At the tip of a robot stud welder, something must hold an M5 x 16 stud by its thread, feed it current, and let go once it is welded. It will wear, so it should change quickly.

Distances are forward from the end of the nose that carries it:
- The nose has an 11 mm bore, 6.5 deep. A nut on the nose clamps whatever stands up to 1.5 in front of it, and its springy skirt presses inward on an 11 mm diameter at 36.
- A 5 mm pin pushes the stud through from behind, flange first, with 150 N at most. The flange is 6.5 mm across and 1.2 thick.
- The stud stops with its tip at 54.
- 900 A for 30 ms, 30 times a minute, with spatter.
- Panel flanges may stand 12 mm from the axis.

400 a year, spares not counted.

The flange is wider than the thread and comes first, so the grip has to open and close again behind it. Long spring fingers do that without a moving part. I turn the collet from phosphor bronze, which is springy and conducts, slit it, and plate it with 3 µm of nickel.

A 10.96 mm tail locates it in the nose, and a collar 13.5 wide and 1.5 thick is what the nut clamps.

Two slits of 0.8 mm, crossed, make four fingers 46 long. The 7 mm bore passes the flange; a 10° ramp then narrows it to 4.15, and to 4.0 at the tip, so that the spread fingers lie along the thread. Outside, the tip tapers to 7.5. It ends 5 mm behind the stud's tip, away from the arc.

The flange spreads each finger by 1.2 mm: 3 × 110,000 × 1.6 × 1.2/42.5² ≈ 350 MPa. That is close to yield and above the fatigue limit, so this is a wearing part.

The part in build123d (millimetres):

```python
"""Collet, pointing to +y. The sizes named _Y and _END are stations along the welding head, where the nose ends at 342; the solid's origin is the collet's rear end, 6 behind that."""

import math
from build123d import *

LEAD = 0.5  # lead-in chamfer
BREAK = 0.3  # broken edge
PLAY = 0.04  # running, slip and bonded fits, taken off the shaft
NOSE_END = 342
COLLET_D, COLLET_Y, COLLET_CONE_Y, COLLET_TIP_D = 11, (336, 391), (378, 388), 7.5
COLLET_HOLE, COLLET_RAMP, COLLET_GRIP_Y = 7, 10, 387.5
COLLET_GRIP_D = (4.15, 4)  # rear and tip: the spread fingers lie along the thread
COLLET_COLLAR_D, COLLET_COLLAR_END = 13.5, 343.5
COLLET_SLIT = 0.8
COLLET_RELIEF_D = 1.2
COLLET_RELIEF_Y = 345


def wide(width, middle=0):
    return middle - width / 2, middle + width / 2


def patch(a, b, radius=0, mode=Mode.ADD):
    """A rectangle between two pairs of limits."""
    with Locations((sum(a) / 2, sum(b) / 2)):
        if radius:
            RectangleRounded(abs(a[1] - a[0]), abs(b[1] - b[0]), radius, mode=mode)
        else:
            Rectangle(abs(a[1] - a[0]), abs(b[1] - b[0]), mode=mode)


def section(*corners):
    """Half section of a round piece from (diameter, station) or (diameter, station, chamfer). The first station is the piece's origin."""
    points = [Vector(c[0] / 2, c[1] - corners[0][1]) for c in corners]
    outline = []
    for before, here, after, corner in zip(points[-1:] + points, points, points[1:] + points[:1], corners):
        outline += [here + (other - here).normalized() * corner[2] for other in (before, after)] if len(corner) > 2 else [here]
    return Face(Wire.make_polygon(outline))


COLLET_RAMP_Y = COLLET_GRIP_Y - (COLLET_HOLE - COLLET_GRIP_D[0]) / 2 / math.tan(math.radians(COLLET_RAMP))

(rear, tip), tail = COLLET_Y, COLLET_D - PLAY
with BuildPart() as collet:
    revolve(section((COLLET_HOLE, rear, LEAD), (tail, rear, BREAK), (tail, NOSE_END), (COLLET_COLLAR_D, NOSE_END), (COLLET_COLLAR_D, COLLET_COLLAR_END),
                    (COLLET_D, COLLET_COLLAR_END), (COLLET_D, COLLET_CONE_Y[0]), (COLLET_TIP_D, COLLET_CONE_Y[1]), (COLLET_TIP_D, tip),
                    (COLLET_GRIP_D[1], tip), (COLLET_GRIP_D[0], COLLET_GRIP_Y), (COLLET_HOLE, COLLET_RAMP_Y)), Axis.Y)
    for plane in (Plane.XY, Plane.ZY):
        with BuildSketch(plane):
            patch(wide(COLLET_SLIT), (COLLET_RELIEF_Y - rear, tip - rear))
            with Locations((0, COLLET_RELIEF_Y - rear)):
                Circle(COLLET_RELIEF_D / 2)
        extrude(amount=COLLET_D, both=True, mode=Mode.SUBTRACT)

result = collet.part
```
